A removable gripper head is set down on a 15 mm thick ledge, and this part must bring it back to the same place each time, within a few hundredths of a millimetre. A second, thinner pin on another ledge, 248 mm away, stands in a slot in the head's plate and keeps the head from turning about this one. This part sits in a 10 mm reamed hole in its own ledge, is fitted from below into two M4 threads 11.5 mm either side of that hole, and enters a 10 mm reamed hole in the head's 10 mm plate without standing above it. Fifty a year are needed, for a dry hall where the head is lifted on and off by hand.

The pin is a round part that slides against a reamed hole at every refit, so I turn it from 303 stainless bar and polish it.

Its diameter is 9.96 mm, which leaves 0.04 mm of play in each 10 mm hole. It stands 24 mm above its flange: 15 mm in the ledge and 9 mm in the head's plate, so it ends 1 mm below the plate's top. A 1 mm chamfer leads it in.

The flange is 32 mm across and 5 mm thick, with two 4.5 mm holes for the M4 screws. A 7.6 mm button head at 11.5 mm reaches out to 15.3 mm, just inside the rim. Below the flange a 14 mm stub, 17 mm long, gives the fitter something to hold; it clears the screw heads by 0.7 mm.

The model, in FreeCAD:

```python
"""Locating pin."""

import FreeCAD as App
import Part
from FreeCAD import Vector

CLEAR = {3: 3.4, 4: 4.5, 5: 5.5, 6: 6.6, 8: 9, 10: 10.5}
PIN_D = 10
PIN_PLAY = 0.04
PIN_L = 24
PIN_FLANGE, PIN_FLANGE_T, PIN_GRIP, PIN_GRIP_L, PIN_SCREW_X = 32, 5, 14, 17, 11.5
SIDES = (-1, 1)

bottom = -(PIN_FLANGE_T + PIN_GRIP_L)

pin = Part.makeCylinder((PIN_D - PIN_PLAY) / 2, PIN_L)
flange = Part.makeCylinder(PIN_FLANGE / 2, PIN_FLANGE_T, Vector(0, 0, -PIN_FLANGE_T))
grip = Part.makeCylinder(PIN_GRIP / 2, PIN_GRIP_L, Vector(0, 0, bottom))
pin = pin.multiFuse([flange, grip]).removeSplitter()

end_edges = [
    e for e in pin.Edges
    if abs(e.CenterOfMass.z - bottom) < 1e-3 or abs(e.CenterOfMass.z - PIN_L) < 1e-3
]
pin = pin.makeChamfer(1, end_edges)

for s in SIDES:
    hole = Part.makeCylinder(
        CLEAR[4] / 2, PIN_FLANGE_T + 2, Vector(s * PIN_SCREW_X, 0, -PIN_FLANGE_T - 1)
    )
    pin = pin.cut(hole)

result = pin
Part.show(result)
```
